- Job: hold a solenoid valve off an upright mounting plate, under the cover of a pneumatic arm.
- Valve: 22 mm thick and 35 mm deep, standing 32 to 67 mm off the plate so that tube elbows fit behind it. It is fixed through its side face by two M4 screws, 28 mm apart vertically and 49.5 mm from the plate.
- Plate: two M5 threads, 40 mm apart vertically, centred on the valve's height and 17 mm to the side of the valve's fixing face, away from the valve.
- Room: 33 mm on that side, up to the cover.
- Load: valve and fittings weigh 0.46 kg; allow 10 g when the arm hits its stops.
- Oily air. 600 a year.

The two fixing faces stand at right angles, so one bend does the job. A laser-cut blank of 3 mm S355 needs no tool of its own at 600 a year.

The long leg reaches 65 mm off the plate and backs the valve's side. The short leg is 26 mm and turns away from the valve, so its M5 screws are reached from the front. The bracket is 56 mm wide, which leaves 8 mm from the M5 centres to each edge.

At 10 g the valve pulls with 45 N. With its centre taken 60 mm out, the bend sees 2.7 N m on a section of 56 × 3² / 6 = 84 mm³, or 32 MPa, far below the steel's yield. The inside radius is 3 mm, equal to the sheet. Holes are 4.5 and 5.5 mm for some adjustment, and zinc plating keeps rust off.

The model, in CadQuery:

```python
"""Valve bracket. z is up; the mounting plate's face is at y = 15 and the valve stands off it toward -y, with its fixing face at x = -92 and its middle at z = 36."""

import cadquery as cq

VALVE_X = -81
VALVE_V = 36
VALVE_Y = (-52, -17)
VALVE_W = 22
VALVE_FOOT_X = -109
VALVE_FOOT_V = (16, 56)
VALVE_PLATE_T = 8
SHEET_T, SHEET_R = 3, 3
RAIL_Y = (23, 31)
VALVE_PLATE_Y = RAIL_Y[0] - VALVE_PLATE_T
CLEAR = {3: 3.4, 4: 4.5, 5: 5.5, 6: 6.6, 8: 9}

VALVE_SCREWS = [(VALVE_Y[0] + 17.5, VALVE_V + s * 14) for s in (-1, 1)]

web, foot = VALVE_X - VALVE_W / 2 - SHEET_T, VALVE_PLATE_Y - SHEET_T

bracket = (
    cq.Workplane("XY", origin=(0, 0, VALVE_V - 28))
    .polyline([
        (web, VALVE_Y[0] + 2),
        (web, foot),
        (VALVE_FOOT_X - 9, foot),
        (VALVE_FOOT_X - 9, foot + SHEET_T),
        (web + SHEET_T, foot + SHEET_T),
        (web + SHEET_T, VALVE_Y[0] + 2),
    ])
    .close()
    .extrude(56)
)
bracket = (
    bracket
    .edges(cq.selectors.NearestToPointSelector((web, foot, VALVE_V)))
    .fillet(SHEET_R)
    .edges(cq.selectors.NearestToPointSelector((web + SHEET_T, foot + SHEET_T, VALVE_V)))
    .fillet(SHEET_R + SHEET_T)
)
bracket = (
    bracket
    .copyWorkplane(cq.Workplane("XZ", origin=(0, VALVE_PLATE_Y, 0)))
    .pushPoints([(VALVE_FOOT_X, v) for v in VALVE_FOOT_V])
    .circle(CLEAR[5] / 2)
    .cutBlind(SHEET_T)
    .copyWorkplane(cq.Workplane("YZ", origin=(web, 0, 0)))
    .pushPoints(VALVE_SCREWS)
    .circle(CLEAR[4] / 2)
    .cutBlind(SHEET_T)
)

result = bracket
```
